Each outer arm of a scissor lift holds a pin at its middle and a shaft at its end. The boss lines both holes; 480 are used a year.

Measured from the arm's outer face:
- The arm is 60 mm thick. Its hole is 50 mm, through two 8 mm tube walls at the middle and through solid steel at the end.
- The next arm begins 30 mm further in and carries a boss that stands out equally far. A 4 mm thrust washer of 54 mm diameter runs between the two, with about 0.6 mm of play in all.
- Pin and shaft are 34.85 mm in diameter and do not turn in this boss.
- An 8 mm plate, screwed flat on the arm's outer face, holds each of them, so the boss must not stand proud there.
- The load is up to 59 kN across the axis.
- The two bosses of a frame lie some 1.5 m apart and must line up, though the welded frame may be 3 mm out.

One turned shape in S355 suits both places. The body is 50.08 mm in diameter, a press fit in the 50 mm hole. A collar of 54 mm stops it against the arm's inner face and backs the thrust washer over nearly its full width.

The length follows from the gap: 60 + (30 - 4 - 0.6) / 2 = 72.7 mm. At 59 kN the mean pressure on the shaft is 59,000 / (35 x 72.7) = 23 MPa.

The bore cannot be finished on the lathe, because welding would throw it out of line. It is turned to 28 mm, which leaves 3.5 mm a side for a frame that is 3 mm out. A drill would follow that hole, so a boring bar opens it to 34.8 mm in line with its partner across the frame, and a reamer finishes both to 35 mm. A 2 mm bevel at the outer end leads the boss into the solid arm end. In the thin-walled middle, the same bevel takes a weld that can be dressed flush.

The model, in build123d:

```python
"""Outer boss."""

from build123d import *

ARM = (140, 60, 8)
ARM_GAP = 30
PIN_D = 35
BOSS_D, BOSS_COLLAR_D, THRUST_T, BOSS_PLAY = 50, 54, 4, 0.6  # thrust washers are picked from 2 to 6 thick, to suit the frames as welded
BOSS_L = ARM[1] + (ARM_GAP - THRUST_T - BOSS_PLAY) / 2
BOSS_GRIP, BOSS_BEVEL = 0.08, 2  # interference in its arm; lead-in, and bevel for the flush weld of a centre boss
BOSS_LIP, BOSS_RELIEF = (37, 3), (39.5, 4)  # not used in this boss: lip and groove of the next arm's boss, which holds bushes


def boss_profile(bore, lip=False):
    """From the arm's flush face at z = 0 to the collar, which faces the other arm."""
    b, o, c = bore / 2, (BOSS_D + BOSS_GRIP) / 2, BOSS_COLLAR_D / 2
    mouth, groove, floor = (BOSS_LIP[0] if lip else bore) / 2, BOSS_RELIEF[0] / 2, BOSS_LIP[1]
    step = [(b, floor + BOSS_RELIEF[1]), (groove, floor + BOSS_RELIEF[1]), (groove, floor), (mouth, floor)] if lip else []
    return [(mouth, 1), (mouth + 1, 0), (o - BOSS_BEVEL, 0), (o, BOSS_BEVEL), (o, ARM[1]), (c, ARM[1]), (c, BOSS_L - 0.5), (c - 0.5, BOSS_L), (b + 1, BOSS_L), (b, BOSS_L - 1), *step]


profile = boss_profile(PIN_D)

with BuildPart() as piece:
    with BuildSketch(Plane.XZ):
        Polygon(*profile, align=None)
    revolve(axis=Axis.Z)

result = piece.part
```
